The state of a sensor is shown by two LEDs inside its metal plug neck, and people must see it from any side. This part carries the light out and keeps water out of the openings.

Zero is the shell's front edge. The neck is 10.7 mm outside with a bore of 7.8 to 8 mm, and four 3.6 mm holes pierce it at 8.6 mm. In front of the neck the shell widens, with its back wall at 3.5 mm; two resin ports there start 6.7 mm from the axis and must stay open. A 1 mm thick board comes in from the front: its 8.6 mm wide part reaches 2.3 mm, and a 4.4 mm tip with an LED on each face, 3 mm over both, reaches 8.7 mm. Wires pass too. A contact insert begins at 9.2 mm. Annual need, 100,000.

Four separate lenses would mean four seals, so this is a single piece of translucent PA6, injected into the finished shell through one of the windows. It fills all four flush with the neck and locks itself in place. It does not bond to the metal, though, and PA6 shrinks by about 1% as it cools, so by itself it is not watertight. The resin that later fills the shell and the neck makes the seal, and must cover the seam between guide and shell at both ends.

Inside the neck it is a sleeve with about 0.6 mm of wall and a 6.6 mm bore, drafted wider to the front. That clears the LEDs and leaves room for wires. The sleeve joins the windows and spreads the light between them. It ends at 9.1 mm, just short of the insert.

In front of the neck it becomes a thicker collar, up to 10.7 mm across, which stays 1.35 mm clear of the ports. Two grooves in the collar narrow from 9.3 x 2.2 mm to 8.8 x 1.1 mm over 3 mm, so the board finds its place as the shell is pushed on blind. A slide from each end forms the inside.

The part in CadQuery (millimetres):

```python
"""Light guide. Moulded into the shell, where it fills the windows. It spreads the LEDs' light to them, and two flared grooves gather the board's tongue."""

from math import radians, tan
import cadquery as cq

LENGTH = 58
DRAFT = 0.6  # degrees on moulded walls
BARREL_L = 43
SHELL_SEAT_L = 5
PLUG_D = 12
NECK_D = 10.7
CORE_DRAFT = 1
WINDOWS, WINDOW_D, WINDOW_AT = 4, 3.6, 46.6
RIM_L = 1
SHELL_AT, SHELL_END = BARREL_L - SHELL_SEAT_L, LENGTH - RIM_L
SHELL_WALL, NECK_BORE, INSERT_SEAT_D = 1.5, 7.8, 9.4
SEAT_CONE_FROM, SEAT_CONE_TO = 48.1, 48.7  # the neck keeps its thick wall up to 0.3 short of the windows' rear edge, then widens to the insert's seat
SOCKET_L = 9
INSERT_FLOOR, INSERT_GAP = 1.8, 0.1
GUIDE_BORE, GUIDE_GROOVE_L, GROOVE_MOUTH, GROOVE_END = 6.6, 3, (9.3, 2.2), (8.8, 1.1)
SOCKET_FLOOR = LENGTH - SOCKET_L
INSERT_AT = SOCKET_FLOOR - INSERT_FLOOR
GUIDE_SHOULDER, GUIDE_L, SHELL_L = SHELL_SEAT_L - SHELL_WALL, INSERT_AT - INSERT_GAP - SHELL_AT, SHELL_END - SHELL_AT


def slope(length, angle):
    return length * tan(radians(angle))


def half(points):
    """The corners of a half section, from (diameter, z)."""
    return [(d / 2, z) for d, z in points]


def turned(points):
    """A half section, revolved about Z."""
    return cq.Workplane("XZ").polyline(half(points)).close().revolve(360, (0, 0, 0), (0, 1, 0))


INSERT_SEAT = [(NECK_BORE, SEAT_CONE_FROM - SHELL_AT), (INSERT_SEAT_D, SEAT_CONE_TO - SHELL_AT)]

windows = (
    cq.Workplane("XY", origin=(0, 0, WINDOW_AT - SHELL_AT))
    .polarArray((NECK_D - WINDOW_D) / 2, 0, 360, WINDOWS)
    .cylinder(WINDOW_D, WINDOW_D / 2, direct=cq.Vector(1, 0, 0), centered=(True, True, False))
)

# the shell's neck, around the guide
neck = turned([
    (NECK_BORE + 2 * slope(GUIDE_L - GUIDE_SHOULDER, CORE_DRAFT), GUIDE_SHOULDER),
    (PLUG_D, GUIDE_SHOULDER),
    (PLUG_D, SHELL_L),
    (NECK_BORE, SHELL_L),
    (NECK_BORE, GUIDE_L),
]).cut(windows)

grooves = (
    cq.Workplane("XY")
    .rect(*GROOVE_MOUTH)
    .workplane(offset=GUIDE_GROOVE_L)
    .rect(*GROOVE_END)
    .loft()
)

guide = turned([
    (GUIDE_BORE + 2 * slope(GUIDE_L, DRAFT), 0),
    (NECK_D - 2 * slope(GUIDE_SHOULDER, DRAFT), 0),
    (NECK_D, GUIDE_SHOULDER),
    (NECK_D, SEAT_CONE_TO - SHELL_AT),
    INSERT_SEAT[1],
    INSERT_SEAT[0],
    (NECK_BORE, GUIDE_L),
    (GUIDE_BORE, GUIDE_L),
]).cut(neck).cut(grooves)

result = guide
```
